The middle stage of a cleanroom vehicle's slide moves 210 mm while the hoist below it moves 420 mm; 300 are needed a year. With y along the reach and the datum midway between two belt idlers, it hangs from four guide blocks at x ±88, y -159 and -61, carries two 350 mm rails underneath at x ±58, centred on y -5, with a 14 mm buffer screwed to the plate at each end, and holds the idlers, 30 mm across and 25 mm wide, at y ±170, the axes of their 10 mm pins 6 mm below the blocks' faces. Each pin ends in two flat tongues, 3 mm thick, whose undersides lie on its axis. A ball screw at x 165 pushes with up to 1,080 N through a bracket pinned at x 111 and 149, y -170; a snagged gripper can pull down with 1,300 N at y 250 at full reach; and stowed there is 404 mm of room along y, less 7 mm at the -y end, where two sensors stand, with the screw's bearing blocks at y -186 and 64 beyond x 143.

One flat plate can carry guides on both faces and the idlers within its thickness. It is milled from 6061 on a vacuum table, 388 mm long and 12 mm thick.

At full reach the plate bends most beside the inner guide blocks. There the window and screw holes leave 142 mm of width: 1,300 x 301/(142 x 12²/6) = 115 MPa, against a yield of about 275 MPa. The window, 60 x 190 mm, takes out 0.37 kg that would otherwise ride outward.

Each idler turns in an open notch 29 mm wide. Its pin lies in grooves cut to half the plate's depth, so no bearing brackets are needed.

An ear reaches out to the screw's bracket at one end only. Its slanted edge stops 4.4 mm short of the bearing block at full reach. The thrust acts outside both dowels, so the outer one takes 1,080 x 54/38 = 1,535 N; tight 6 mm holes carry that, and two M5 screws only clamp.

The model, in FreeCAD:

```python
"""Middle stage. z = 0 is its underside, 6 mm below the idlers' axes; the guide blocks' faces lie on z = 12."""

import math
import FreeCAD as App
import Part
from FreeCAD import Vector


def grid(us, vs):
    return [(u, v) for u in us for v in vs]


def both(size):
    return (-size, size)


def in_a_row(count, pitch):
    return [(k - (count - 1) / 2) * pitch for k in range(count)]


def corners(u, v, about=(0, 0)):
    return [(about[0] + a, about[1] + b) for a, b in grid(both(u), both(v))]


FIT = 0.02  # off a shaft that slips into its bore, or off a hole that grips a dowel
CLEAR = {3: 3.4, 4: 4.5, 5: 5.5, 6: 6.6}
GUIDE_HOLES = {9: (5, 7.5), 15: (10, 12.5)}  # half pitches along and across
GUIDE_PITCH = 40
BUFFER_D = 14
STAGE_T = 12
STAGE_X = 108
STAGE_HALF = 194
UPPER_RAIL_X, LOWER_RAIL_X, SLIDE_RAIL_Y, SLIDE_RAIL_L, SLIDE_BLOCK_YS = 88, 58, -5, 350, (-159, -61)
SLIDE_BUFFER_YS = [SLIDE_RAIL_Y + y for y in both((SLIDE_RAIL_L + BUFFER_D) / 2)]
IDLER_W = 25
IDLER_SHAFT = 10
SLIDE_IDLER_Y = 170
IDLER_PIN_HALF = 28
IDLER_PIN_ROUND = IDLER_W / 2 + 2
IDLER_PIN_SCREW = 22
NUT_Y = -160
NUT_BRACKET_HOLES = grid((121, 133), [NUT_Y - 10])
NUT_BRACKET_DOWELS = grid((111, 149), [NUT_Y - 10])
STAGE_PLAN = [(-STAGE_X, -STAGE_HALF, 5), (128, -STAGE_HALF, 5), (143, -182, 8), (158, -182, 5), (158, -160, 5), (STAGE_X, -128, 12),
              (STAGE_X, STAGE_HALF, 5), (-STAGE_X, STAGE_HALF, 5)]
STAGE_WINDOW = (*both(30), *both(95))


def outline(points):
    """A polygon; the third number rounds that corner."""
    arcs = []
    for k, (u, v, radius) in enumerate(points):
        corner = Vector(u, v, 0)
        before, after = points[k - 1], points[(k + 1) % len(points)]
        back = (Vector(before[0], before[1], 0) - corner).normalize()
        ahead = (Vector(after[0], after[1], 0) - corner).normalize()
        half = back.getAngle(ahead) / 2
        reach = radius / math.tan(half)
        middle = corner + (back + ahead).normalize() * (radius / math.sin(half) - radius)
        arcs.append((corner + back * reach, middle, corner + ahead * reach))
    edges = []
    for k, (start, middle, end) in enumerate(arcs):
        edges.append(Part.LineSegment(arcs[k - 1][2], start).toShape())
        edges.append(Part.Arc(start, middle, end).toShape())
    return Part.Face(Part.Wire(edges))


def oblong(u0, u1, v0, v1, radius):
    return outline([(u0, v0, radius), (u1, v0, radius), (u1, v1, radius), (u0, v1, radius)])


def slot(half, y, width):
    """A slot along X, with its end centres at -half and half."""
    r = width / 2
    a, b = Vector(-half, y - r, 0), Vector(half, y - r, 0)
    c, d = Vector(half, y + r, 0), Vector(-half, y + r, 0)
    return Part.Face(Part.Wire([
        Part.LineSegment(a, b).toShape(),
        Part.Arc(b, Vector(half + r, y, 0), c).toShape(),
        Part.LineSegment(c, d).toShape(),
        Part.Arc(d, Vector(-half - r, y, 0), a).toShape(),
    ]))


def pad(face, start, end):
    """Extrudes a face between two heights."""
    return face.translated(Vector(0, 0, start)).extrude(Vector(0, 0, end - start))


def drill(shape, diameter, points):
    return shape.cut([Part.makeCylinder(diameter / 2, STAGE_T, Vector(u, v, 0)) for u, v in points])


def rail_holes(length):
    return in_a_row((length - 10) // GUIDE_PITCH + 1, GUIDE_PITCH)


def slide_rail_holes(x):
    return grid(both(x), [SLIDE_RAIL_Y + y for y in rail_holes(SLIDE_RAIL_L)])


def slide_block_holes(x):
    return [hole for block in grid(both(x), SLIDE_BLOCK_YS) for hole in corners(*GUIDE_HOLES[15][::-1], block)]


stage = pad(outline(STAGE_PLAN), 0, STAGE_T)
for y in both(SLIDE_IDLER_Y):
    v0, v1 = sorted((y - math.copysign(22, y), 2 * y))
    stage = stage.cut(pad(oblong(*both(IDLER_PIN_ROUND), v0, v1, 5), 0, STAGE_T))
    stage = stage.cut(pad(slot(IDLER_PIN_HALF, y, IDLER_SHAFT + 0.1), STAGE_T / 2, STAGE_T))
stage = stage.cut(pad(oblong(*STAGE_WINDOW, 10), 0, STAGE_T))
stage = drill(stage, 4, corners(IDLER_PIN_SCREW, SLIDE_IDLER_Y) + grid(both(LOWER_RAIL_X), SLIDE_BUFFER_YS))
stage = drill(stage, 3, slide_rail_holes(LOWER_RAIL_X))
stage = drill(stage, CLEAR[3], slide_block_holes(UPPER_RAIL_X))
stage = drill(stage, 5, NUT_BRACKET_HOLES)
stage = drill(stage, 6 - FIT, NUT_BRACKET_DOWELS)

result = stage
Part.show(result)
```
